The back of a cooler that hangs outside an indoor electrical cabinet carries the unit and keeps room air out of the cabinet. Positions (across, up) are in mm from centre line and underside, seen from the room.

- Cabinet bolts, M6 from inside: (±132.5; 21.5, 193, 426)
- Cabinet openings: intake 220 x 105 at (0, 376); outlet 100 x 90 at (67, 98.5)
- Cord boot, M20 hole: (-79, 98.5)
- Intake passes 120 m³/h and holds a 6 mm probe
- Air duct rivets, 4 mm: (±128.5, 446.5), (-128.5, 342.5), (128.5, 402), (119.5, 337.5), (119.5, 378), (-26, 273), (129.5, 273)
- M4 screws from behind: (-1, 127; 52.5, 168.5)
- Cover, 285 wide and 459 high inside: M4 side screws 8 from the rear, 18, 230 and 442 up
- Base and electrics bracket join it permanently
- 15 kg, centred 90 out; IP54 on the cabinet side, bolted over the installer's foam tape; 3,000 a year

Hanging is an easy load: 15 kg x 9.81 x 90 / 404.5 mm gives 33 N of pull on the upper two bolts together. Steel DC01 of 1.2 mm carries that. It is turret punched, folded and powder coated, so 3,000 a year need no die.

Six 8.7 mm holes take M6 clinch nuts, so the fitter needs no spanner on the room side. The 18 mm side flanges stiffen the plate and hold the cover's M4 nuts. At 283.8 mm outside they leave 0.6 mm of play at each side of the cover before coating.

Ten rows of 5 mm slots fill 211 x 97 mm, inside the cabinet's opening. Their 9,400 mm² or so pass 120 m³/h at 3.5 m/s. One slot widens to 10.5 mm so that air washes the probe's tip, and two small notches place its tie. The outlet, 91 x 81 mm, stays 4.5 mm inside its opening all round. Rivet holes are 5.5 x 4.1 mm slots, which absorb the scatter of the ducts' bends.

The part in CadQuery (millimetres):

```python
"""Back plate."""

import cadquery as cq

SHEET = 1
HEAVY = 1.2
M4_HOLE = 4.5
RIVET_HOLE = 4.1
FLOAT_HOLE, COVER_PLAY = 5.5, 0.6  # room for the scatter of bends and for the powder coat
CLINCH = {4: (5.4, 7.9, 2), 6: (8.7, 11, 4)}  # thread: shank, body, height
SIDES = (-1, 1)
WIDTH = 287
HEIGHT = 460
COVER_SCREWS = [(-8, z) for z in (18, HEIGHT / 2, HEIGHT - 18)]
SLOT, LONG_SLOT, SHORT_SLOT, SLOT_WEB, VENT_PITCH = 5, 49, 31, 5, 10.2
BACK_X, BACK_TOP, BACK_FLANGE = WIDTH / 2 - SHEET - COVER_PLAY, HEIGHT - SHEET - COVER_PLAY, 18
MOUNTS = [(s * 132.5, z) for s in SIDES for z in (21.5, 193, 426)]  # ISO 261 M6, for the cabinet wall
INTAKE_Z, INTAKE_ROWS = 422, 10
OUTLET, OUTLET_AT = (91, 81), (67, 98.5)
BOOT_X, BOOT_Z = -79, 98.5
BOOT_HOLE = 20.4
PROBE_X = 79.5
PROBE_Z = INTAKE_Z - 8 * VENT_PITCH
PROBE_EYE, TIE_X, TIE_SPAN, TIE_NOTCH = (13.5, 10.5), 98.5, 12.4, 3
PLENUM_RIVETS = [(-128.5, 446.5), (128.5, 446.5), (-128.5, 342.5), (128.5, 402)]
DUCT_RIVETS = [(119.5, 337.5), (119.5, 378)]
HOOD_RIVETS = [(-26, 273), (129.5, 273)]
COLD_X = 63
COIL_SCREWS = [(COLD_X + s * 64, 168.5) for s in SIDES]
BOX_SCREWS = [(x, 52.5) for x, _ in COIL_SCREWS]


def vent_field(rows, first):
    """Slots in rows downward: four long ones, then three short and two long ones, in turn."""
    patterns = [[LONG_SLOT] * 4, [SHORT_SLOT, LONG_SLOT] * 2 + [SHORT_SLOT]]
    field = cq.Workplane("XZ", origin=(0, 0, INTAKE_Z))
    for kind, lengths in enumerate(patterns):
        x = -(sum(lengths) + SLOT_WEB * (len(lengths) - 1)) / 2
        for length in lengths:
            places = [(x + length / 2, -row * VENT_PITCH) for row in range(rows) if (row + first) % 2 == kind]
            field = field.pushPoints(places).slot2D(length, SLOT).extrude(HEAVY)
            x += length + SLOT_WEB
    return field


# back sheet with its two side flanges
side_height = BACK_TOP - 2 * HEAVY
low_y = (True, False, False)
channel = (
    cq.Workplane("XY", origin=(0, -BACK_FLANGE, 0))
    .box(2 * BACK_X, BACK_FLANGE, side_height, centered=low_y)
    .edges("|Z and >Y").fillet(2 * HEAVY)
)
channel_inside = (
    cq.Workplane("XY", origin=(0, -BACK_FLANGE, 0))
    .box(2 * (BACK_X - HEAVY), BACK_FLANGE - HEAVY, side_height, centered=low_y)
    .edges("|Z and >Y").fillet(HEAVY)
)

# top flange, between the side bends
lip_width, lip_height = 2 * (BACK_X - 2 * HEAVY), BACK_TOP - INTAKE_Z
lip = (
    cq.Workplane("XY", origin=(0, -BACK_FLANGE / 2, INTAKE_Z))
    .box(lip_width, BACK_FLANGE / 2, lip_height, centered=low_y)
    .edges("|X and >Y and >Z").fillet(2 * HEAVY)
)
lip_inside = (
    cq.Workplane("XY", origin=(0, -BACK_FLANGE / 2, INTAKE_Z))
    .box(lip_width, BACK_FLANGE / 2 - HEAVY, lip_height - HEAVY, centered=low_y)
    .edges("|X and >Y and >Z").fillet(HEAVY)
)

part = channel.cut(channel_inside).union(lip.cut(lip_inside))

# openings in the back sheet
part = part.cut(vent_field(INTAKE_ROWS, 1))
part = part.cut(cq.Workplane("XZ").center(*OUTLET_AT).rect(*OUTLET).extrude(HEAVY))

eye_length, eye_height = PROBE_EYE
probe_eye = (  # air washes the probe's tip
    cq.Workplane("XZ", origin=(PROBE_X, 0, PROBE_Z))
    .moveTo(0, -eye_height / 2)
    .lineTo(eye_length, -eye_height / 2)
    .lineTo(eye_length, eye_height / 2)
    .lineTo(0, eye_height / 2)
    .threePointArc((-eye_height / 2, 0), (0, -eye_height / 2))
    .close()
    .extrude(HEAVY)
)
tie_notches = (
    cq.Workplane("XZ")
    .pushPoints([(TIE_X, PROBE_Z + s * (TIE_SPAN + TIE_NOTCH) / 2) for s in SIDES])
    .rect(TIE_NOTCH, TIE_NOTCH)
    .extrude(HEAVY)
)
rivet_slots = (
    cq.Workplane("XZ")
    .pushPoints(PLENUM_RIVETS + DUCT_RIVETS + HOOD_RIVETS)
    .slot2D(FLOAT_HOLE, RIVET_HOLE)
    .extrude(HEAVY)
)
part = part.cut(probe_eye).cut(tie_notches).cut(rivet_slots)

for places, d in ((MOUNTS, CLINCH[6][0]), (COIL_SCREWS + BOX_SCREWS, M4_HOLE), ([(BOOT_X, BOOT_Z)], BOOT_HOLE)):
    part = part.cut(cq.Workplane("XZ").pushPoints(places).circle(d / 2).extrude(HEAVY))

# cover screws, through both side flanges
part = part.cut(cq.Workplane("YZ").pushPoints(COVER_SCREWS).circle(CLINCH[4][0] / 2).extrude(WIDTH / 2, both=True))

result = part
```
